One pin carries both the forearm of a palletizing robot and, outside the fork, a triangle that belongs to its levelling links. Positions are from the arm's middle plane, right positive. The fork's ears have 38 mm bores, inner faces at ±46 mm and outer faces at ±68 mm; the right one has six M5 threads on a 72 mm circle. The forearm's two bearings have 30 mm bores, are 17 mm wide and have their outer faces at ±35 mm, and a 38 mm seal runs beside the right one. On the left a loose bush, bored 30 mm from -60 mm inward, fills the ear, and an M16 x 1.5 nut and washer at -66 mm press it on the bearings. The triangle's two bearings, 25 mm bore, lie from 81 to 107 mm and are closed by a like nut; their 32 mm seal runs from 77 to 81 mm. At the drive's peak the left forearm bearing loads the pin with about 16 kN and the right one with 5 kN the other way. 100 a year.

The pin is pushed in from the right, so its diameters step down toward the left: a 38 mm neck in the right ear, a 30 mm journal for the forearm's bearings, and an M16 x 1.5 thread. The neck starts beside the right bearing, so it is that bearing's stop and the seal's track as well.

A flange 84 mm across and 8 thick takes the six screws and fixes the pin to the right ear only. The left end is free to move, so its nut preloads the bearings and doesn't bend the fork.

Outside the flange a 32 mm collar carries the triangle's seal and stops its first bearing at 81 mm. A 25 mm stub and a second M16 thread follow.

The left ear's reaction, about 11.6 kN, acts some 30 mm from the left bearing's middle: 350 N m, or about 130 MPa in the 30 mm journal. Quenched and tempered 42CrMo4 has plenty in hand. The long end is turned on a centre.

The part in build123d (millimetres):

```python
"""Elbow pin."""

from functools import cache
from math import cos, radians, sin
from build123d import *

def polar(radius, angle, centre=(0, 0)):
    return centre[0] + radius * cos(radians(angle)), centre[1] + radius * sin(radians(angle))


def circle_of(radius, count, first=0, centre=(0, 0)):
    return [polar(radius, first + 360 * k / count, centre) for k in range(count)]


MID = 20  # the arms' middle plane
LEAD_IN = 0.5
FINE_PITCH, RELIEF = {8: 1, 10: 1, 16: 1.5, 20: 1.5}, {10: 1.6, 16: 2.5}
CLEARANCE = {3: 3.4, 4: 4.5, 5: 5.5, 6: 6.6, 8: 9, 10: 11}
CAP_SPIGOT = 2
EAR_FACE = 68  # from the middle plane
ELBOW_BEARING, ELBOW_SEAL = (30, 55, 17), (38, 55, 7)  # 32006
ELBOW_FLANGE, ELBOW_SCREWS = (42, 8), circle_of(36, 6)
TRIANGLE_HUB = (97, 129)
TRIANGLE_BEARING, TRIANGLE_SEAL, CORNER_BEARING, CUP_SHOULDER = (25, 42, 12), (32, 42, 4), (20, 37, 12), 2  # 32905 and 32904
TRIANGLE_CONE, CORNER_CONE = (bearing[2] + CUP_SHOULDER / 2 for bearing in (TRIANGLE_BEARING, CORNER_BEARING))  # the cones' outer faces, from each pair's middle
TRIANGLE_MIDDLE = TRIANGLE_HUB[1] - CAP_SPIGOT - TRIANGLE_CONE
ROOT_HALF = 42
DOWN = (Align.CENTER, Align.CENTER, Align.MAX)


def outline(*corners):
    """A polygon; a third number rounds that corner."""
    area = sum(a[0] * b[1] - b[0] * a[1] for a, b in zip(corners, corners[1:] + corners[:1]))
    with BuildSketch(mode=Mode.PRIVATE) as sketch:
        Polygon(*[c[:2] for c in (corners if area > 0 else corners[::-1])], align=None)
        for x, y, radius in (c for c in corners if len(c) == 3):
            fillet(sketch.vertices().sort_by_distance((x, y, 0))[0], radius)
    return sketch.sketch


def turned(*profile):
    """A body of revolution about Z, from its half section (radius, height)."""
    with BuildPart(mode=Mode.PRIVATE) as body:
        revolve(Plane.XZ * outline(*profile), Axis.Z)
    return body.part


def places(frame, points, height=0):
    """Places on a frame, at a height above it."""
    return [frame * Pos(x, y, height) for x, y in points]


def drill(spots, diameter, depth, above=0):
    """Plain holes, down each place's Z."""
    with Locations(*[spot * Pos(0, 0, above) for spot in spots]):
        Cylinder(diameter / 2, depth + above, align=DOWN, mode=Mode.SUBTRACT)


TOP = Location()


def threaded_end(size, shoulder, length):
    """The outline of a stud from its shoulder, with relief and lead-in; a negative length points down."""
    way, r, depth = (1 if length > 0 else -1), size / 2, 0.7 * FINE_PITCH[size]
    relief = way * RELIEF[size]
    return [(r - depth, shoulder), (r - depth, shoulder + relief), (r, shoulder + relief), (r, shoulder + length - way * depth), (r - depth, shoulder + length), (0, shoulder + length)]


ELBOW_CONE = ROOT_HALF - ELBOW_SEAL[2]  # the outer faces of the tapered bearings, from the middle plane
TRIANGLE_SEAT = TRIANGLE_MIDDLE - TRIANGLE_CONE
ELBOW_BUSH_END = MID - EAR_FACE + CAP_SPIGOT


@cache
def make_elbow_pin():
    face, (flange_r, flange) = MID + EAR_FACE, ELBOW_FLANGE
    neck, journal, stub = (ELBOW_SEAL[0] - 0.02) / 2, (ELBOW_BEARING[0] - 0.02) / 2, (TRIANGLE_BEARING[0] - 0.02) / 2
    left, right, collar = ELBOW_BUSH_END + 8, TRIANGLE_HUB[1] - CAP_SPIGOT - 0.5, TRIANGLE_SEAL[0] / 2
    with BuildPart() as pin:
        add(turned(*threaded_end(16, left, -21)[::-1], (journal - 1, left), (journal, left + 2), (journal, MID + ELBOW_CONE), (neck - LEAD_IN, MID + ELBOW_CONE),
                   (neck, MID + ELBOW_CONE + 1), (neck, face), (flange_r, face), (flange_r, face + flange - 1), (flange_r - 1, face + flange), (collar, face + flange),
                   (collar, TRIANGLE_SEAT - 1), (collar - LEAD_IN, TRIANGLE_SEAT), (stub, TRIANGLE_SEAT), (stub, right - 1), (stub - LEAD_IN, right), *threaded_end(16, right, 13)))
        drill(places(TOP, ELBOW_SCREWS, face + flange), CLEARANCE[5], flange)
    return pin.part


result = make_elbow_pin()
```
